Turned by a wet hand, this part closes the pump chamber of a suction pool cleaner, draws it tight in its frame and carries the pipe to the hose, through which come a 100 N pull and kicks of 26 N, four a second. From the end of the frame's collar, 62 mm across, the chamber ends 1 mm below, with a 53×3 mm inside thread, a 54.3 mm bore in its last 5 mm for a 51×2 mm O-ring, and two round pips, 1.6 mm in radius on a 53.4 mm circle, up to 17.5 mm below. The hose pipe's stub is 37.7 mm across at its end and 38 mm at its root, 14 mm long and 33 mm in bore, and an inner pipe brings its 38 mm shoulders to 3.1 mm above the collar, where they need a stop; 50,000 a year, in sun and chlorine.

I let the rim, 61.6 mm across, seat on the collar, so that the thread pulls the chamber up and the joint ends at a hard stop. The skirt reaches 20 mm down. It has 2.5 turns of outside thread and 36 dents, in which the pips click every 0.08 mm of travel, so the kicks can't unscrew it wherever it seats. A step 2.2 mm long drives the O-ring into the chamber's bore, where the skirt squeezes its 2 mm cord to about 1.6 mm.

The socket for the pipe is 14 mm deep with a ridge at its bottom for an ultrasonic weld. The socket's ledge lies 3.7 mm above the collar and stops the inner pipe's shoulders after 0.6 mm of play. Twelve webs tie the socket to the outer wall.

Twelve ribs, 7 mm wide, give the hand its grip. ASA takes the sun and welds well. The ribs draw along the axis, and two slides form the thread.

The model, in build123d:

```python
"""Lock nut. It carries the outer pipe and screws into the chamber; z = 0 is the shoulder that seats on the body's collar and so draws the chamber tight in its frame."""

import math
from build123d import *

DRAFT = 0.75  # degrees, on walls along a pull
THREAD_PITCH, THREAD_DEPTH, THREAD_PLAY = 3, 0.8, 0.15
THREAD_FLANK, THREAD_ROUND = 40, 0.9  # degrees, and the crest's radius
PIP_R, PIP_PLAY, DENTS = 1.6, 0.1, 36
HEAD_PIP_CIRCLE, HEAD_PIP_LENGTH = 53.4, 2.5
COLLAR_END_AT = 198
WELD_RIDGE = 0.3
TAKE_UP = 1  # the chamber ends so far inside the collar, as much as both mouldings and warm water can stray; the frames spring by that much as the lock nut runs home on it
HEAD_THREAD = 53
HEAD_LENGTH = 20
ORING_BACK, ORING_BACK_HEIGHT = 2.2, 1.3  # the step on the lock nut that drives the O-ring into the chamber's gland, whatever is taken up
LOCK_D, LOCK_TOP_D, LOCK_HEIGHT, LOCK_RIBS, LOCK_RIB_WIDTH, RIB_HEIGHT = 60, 53, 20, 12, 7, 1.2
LOCK_RIM_D, LOCK_RIM = 61.6, 2
LOCK_SKIRT, LOCK_BORE, LOCK_WALL, LOCK_LEDGE, LOCK_WEB = TAKE_UP + HEAD_LENGTH - 1, 47.2, 2.2, 2, 2
DENT_LENGTH = HEAD_PIP_LENGTH + TAKE_UP + 0.3  # the pips stay in the dents, and off their ends, whatever is taken up
LOCK_THREAD_FROM = DENT_LENGTH + 1.2 - LOCK_SKIRT
STUB_D, STUB_LENGTH, STUB_PLAY = 37.7, 14, 0.1  # the end that is welded into the lock nut
PIPE_D = 38
PIPE_BORE = 33


def slope(degrees):
    return math.tan(math.radians(degrees))


def inset(points, distance):
    """The corners of a polygon whose sides have moved inward by distance."""
    points = [Vector(p) for p in points]
    sides = [(b - a).normalized() for a, b in zip(points, points[1:] + points[:1])]
    hand = math.copysign(1, sum(a.cross(b).Z for a, b in zip(points, points[1:] + points[:1])))
    normals = [Vector(-side.Y, side.X) * hand for side in sides]
    return [p + (normals[k - 1] + normals[k]) * (distance / (1 + normals[k - 1].dot(normals[k]))) for k, p in enumerate(points)]


def rounded(corners, distance=0.0):
    """A face through (point, corner radius) pairs, inset by distance."""
    points = inset([point for point, _ in corners], distance)
    arcs = []
    for k, (point, (_, radius)) in enumerate(zip(points, corners)):
        back, on = (points[k - 1] - point).normalized(), (points[(k + 1) % len(points)] - point).normalized()
        half = math.radians(back.get_angle(on)) / 2
        reach = radius / math.tan(half)
        arcs.append([point + back * reach, point + (back + on).normalized() * (radius / math.sin(half) - radius), point + on * reach] if radius else [point])
    with BuildSketch() as sketch:
        with BuildLine():
            for arc, following in zip(arcs, arcs[1:] + arcs[:1]):
                if len(arc) > 1:
                    ThreePointArc(*arc)
                Line(arc[-1], following[0])
        make_face()
    face = sketch.face()
    return face if face.normal_at().Z > 0 else -face


def turned(profile):
    """The solid of a profile of (diameter, height) points about Z."""
    with BuildPart() as solid:
        with BuildSketch(Plane.XZ):
            Polygon(*[(d / 2, z) for d, z in profile], align=None)
        revolve(axis=Axis.Z)
    return solid.part


def grip_ribs(count, width, profile, way):
    """Ribs round Z whose backs follow a (diameter, height) profile; for their draft they narrow upward (way 1) or downward (-1)."""
    heights = [z for _, z in profile]
    with BuildPart() as ribs:
        with BuildSketch(Plane.XY.offset(min(heights) if way > 0 else max(heights))):
            with PolarLocations(max(d for d, _ in profile) / 2 - 3, count):
                Rectangle(10, width)
        extrude(amount=way * (max(heights) - min(heights)), taper=DRAFT * 2)
        add(turned(profile), mode=Mode.INTERSECT)
    return ribs.part


def thread_core(d):
    """What is left of an outside thread under its ridge."""
    return d - 2 * (THREAD_DEPTH + THREAD_PLAY)


def thread_ridge(d, outside, origin_at, start, turns, drawn=0.0):
    """The turns of a thread's ridge from the height start, for a piece whose origin lies at origin_at on the tube.
    All outside threads follow one helix along the tube, and the inside ones run between its turns."""
    root, way = (thread_core(d) / 2, 1) if outside else (d / 2, -1)
    phase = 0 if outside else THREAD_PITCH / 2 + drawn
    apex, sunk = THREAD_DEPTH + THREAD_ROUND / math.sin(math.radians(THREAD_FLANK)) - THREAD_ROUND, 0.35
    with BuildPart() as turn:
        with BuildSketch(Plane.XZ):
            add(rounded([((root - way * sunk, side * (apex + sunk) * slope(THREAD_FLANK)), 0) for side in (1, -1)] + [((root + way * apex, 0), THREAD_ROUND)]))
        sweep(path=Edge.make_helix(THREAD_PITCH, THREAD_PITCH / 2, root), is_frenet=True)
    heights = [start + k * THREAD_PITCH / 2 for k in range(round(2 * turns))]
    return [Pos(0, 0, z) * Rot(0, 0, 360 * (origin_at + z - phase) / THREAD_PITCH) * turn.part for z in heights]


def pips(circle, z, length, grown=0.0, count=2):
    """Round-nosed pips from the height z upward, or their dents."""
    with BuildPart() as ring:
        with BuildSketch(Plane.XY.offset(z)):
            with PolarLocations(circle / 2, count, start_angle=90):
                Circle(PIP_R + grown)
        extrude(amount=length, taper=DRAFT * (length > 3))
    return ring.part


skirt, socket = thread_core(HEAD_THREAD), STUB_D + STUB_PLAY
step = skirt + 2 * ORING_BACK_HEIGHT
ledge, ridge = LOCK_HEIGHT - STUB_LENGTH - WELD_RIDGE, (PIPE_BORE + STUB_D) / 2
boss, roof = socket + 2 * LOCK_WALL, LOCK_HEIGHT - LOCK_WALL
base, top = LOCK_D - 2 * RIB_HEIGHT, LOCK_TOP_D - 2 * RIB_HEIGHT
with BuildPart() as nut:
    # Skirt, the O-ring's step, rim, and the pipe's socket, whose ledge has a ridge that starts the ultrasonic weld
    add(turned([(LOCK_BORE + 0.45, -LOCK_SKIRT), (skirt - 0.7, -LOCK_SKIRT), (skirt - 0.1, -LOCK_SKIRT + 0.3), (skirt, DENT_LENGTH - LOCK_SKIRT), (skirt, -ORING_BACK), (step, -ORING_BACK), (step, 0),
                (LOCK_RIM_D, 0), (LOCK_RIM_D - 0.05, LOCK_RIM - 0.4), (LOCK_RIM_D - 0.8, LOCK_RIM), (base - 1, LOCK_RIM + 0.5), (top, LOCK_HEIGHT - 0.6), (top - 1.4, LOCK_HEIGHT),
                (PIPE_D + 1.2, LOCK_HEIGHT), (PIPE_D + STUB_PLAY, LOCK_HEIGHT - 0.5), (socket, ledge), (ridge + 0.8, ledge), (ridge + 0.3, ledge + WELD_RIDGE), (ridge - 0.3, ledge + WELD_RIDGE), (ridge - 0.8, ledge),
                (PIPE_BORE, ledge), (PIPE_BORE, ledge - LOCK_LEDGE + 0.5), (PIPE_BORE + 1, ledge - LOCK_LEDGE), (boss - 0.4, ledge - LOCK_LEDGE), (boss, roof), (boss + 3.5, roof), (LOCK_BORE, 2)]))
    add(grip_ribs(LOCK_RIBS, LOCK_RIB_WIDTH, [(base - 3, 1), (LOCK_D - 0.3, 1), (LOCK_TOP_D, LOCK_HEIGHT - 1), (LOCK_TOP_D - 2.6, LOCK_HEIGHT - 0.4), (top - 2, LOCK_HEIGHT - 0.4)], 1))
    # Webs tie the socket to the wall, against side loads on the pipe
    add(grip_ribs(LOCK_RIBS, LOCK_WEB, [(boss - 2, ledge - 1), (LOCK_BORE + 1, ledge - 1), (LOCK_BORE + 1, roof + 0.5), (boss - 2, roof + 0.5)], -1))
    add(pips(HEAD_PIP_CIRCLE, -LOCK_SKIRT, DENT_LENGTH, PIP_PLAY, DENTS), mode=Mode.SUBTRACT)
    add(thread_ridge(HEAD_THREAD, True, COLLAR_END_AT, LOCK_THREAD_FROM, 2.5))

result = nut.part
```
